Users empty a bench chiller at the front by taking out a plug. We need the fixed part that takes this plug and leads to the tank's drain hose. Distances run rearward from the front face of the base's steel lip.
- Lip: 1.5 mm thick with a 12.3 mm hole. The part is held here.
- Front panel: 1.5 mm thick, directly before the lip. Its hexagonal opening, 16.8 mm across flats, can stop rotation.
- Plug: M8x1, 11 mm long, with a 20 mm head that must seat on metal. An O-ring of 9 x 1.5 mm seals under the head.
- Hose: 7.5 mm bore, clipped on. The tank's own spigot ends at 63 mm.
- Up to 195 mm of water or glycol stands above it, at -10 to 40 °C.
- The plug is undone often with a key, and the part must not turn with it.
- 2,000 a year.

A plug that is undone often needs a metal thread and a body that cannot turn. The fitting is turned from 16 mm hexagon bar in 303 stainless, so the hexagon that locks in the panel's opening comes with the bar. It is 4.5 mm thick and stands 3 mm proud of the panel, where the plug's head can reach it.

In its face is a recess of 12 mm, 1.2 mm deep. The 1.5 mm O-ring is squeezed by 0.3 mm, or 20%, before the head meets the 2 mm of metal left round it.

Behind the hexagon an M12x1 thread passes the lip and takes a nut. This body reaches 18 mm from the face, because the drill for the M8 thread goes 15 mm deep plus its tip, and the thinner tail could not contain it. The thread is 13 mm deep, 2 mm more than the plug needs.

The tail is 8 mm across with a 9 mm bead, for the 7.5 mm hose. Its 5.5 mm bore leaves a 1.25 mm wall under the clip.

CAD program (CadQuery, mm):

```python
"""Drain fitting. z runs rearward from the hexagon's front face, which lies 4.5 mm before the lip's front face."""

import math
import cadquery as cq

PLUG_THREAD = 8
DRAIN_HEX, DRAIN_NOSE, DRAIN_THREAD, DRAIN_BODY, DRAIN_L, DRAIN_BORE = 16, 4.5, 12, 18, 36, 5.5
SPIGOT_D = 8
DRAIN_SEAT = 12
SEAT_DEPTH = 1.2


def turned(*profile):
    """A round body from its outline of (radius, z), end to end."""
    return (
        cq.Workplane("XZ")
        .polyline([(0, profile[0][1]), *profile, (0, profile[-1][1])])
        .close()
        .revolve(360, (0, 0, 0), (0, 1, 0))
    )


def drilled(d, depth):
    """The room that a twist drill leaves, up from z = 0."""
    tip = depth + d / 2 / math.tan(math.radians(59))
    return (
        cq.Workplane("XZ")
        .polyline([(0, 0), (d / 2, 0), (d / 2, depth), (0, tip)])
        .close()
        .revolve(360, (0, 0, 0), (0, 1, 0))
    )


def tail(d, end):
    """Outline of a hose tail's bead, up to its tip at z = end."""
    return [(d / 2, end - 5), (d / 2 + 0.5, end - 3.5), (d / 2 + 0.5, end - 3), (d / 2 - 0.2, end)]


DRAIN_PROFILE = [(DRAIN_THREAD / 2, DRAIN_NOSE), (DRAIN_THREAD / 2, DRAIN_BODY - 0.7),
                 (DRAIN_THREAD / 2 - 0.7, DRAIN_BODY), (SPIGOT_D / 2, DRAIN_BODY), *tail(SPIGOT_D, DRAIN_L)]
DRAIN_TAP, DRAIN_DRILL = 13, 15

fitting = (
    cq.Workplane("XY")
    .polygon(6, DRAIN_HEX / math.cos(math.radians(30)))
    .extrude(DRAIN_NOSE)
    .union(turned(*DRAIN_PROFILE))
    .faces(">Z").workplane()
    .hole(DRAIN_BORE)
    .cut(drilled(PLUG_THREAD - 1, DRAIN_DRILL))
    .faces("<Z").workplane()
    .cboreHole(PLUG_THREAD, DRAIN_SEAT, SEAT_DEPTH, DRAIN_TAP)  # M8 x 1
)

result = fitting
```
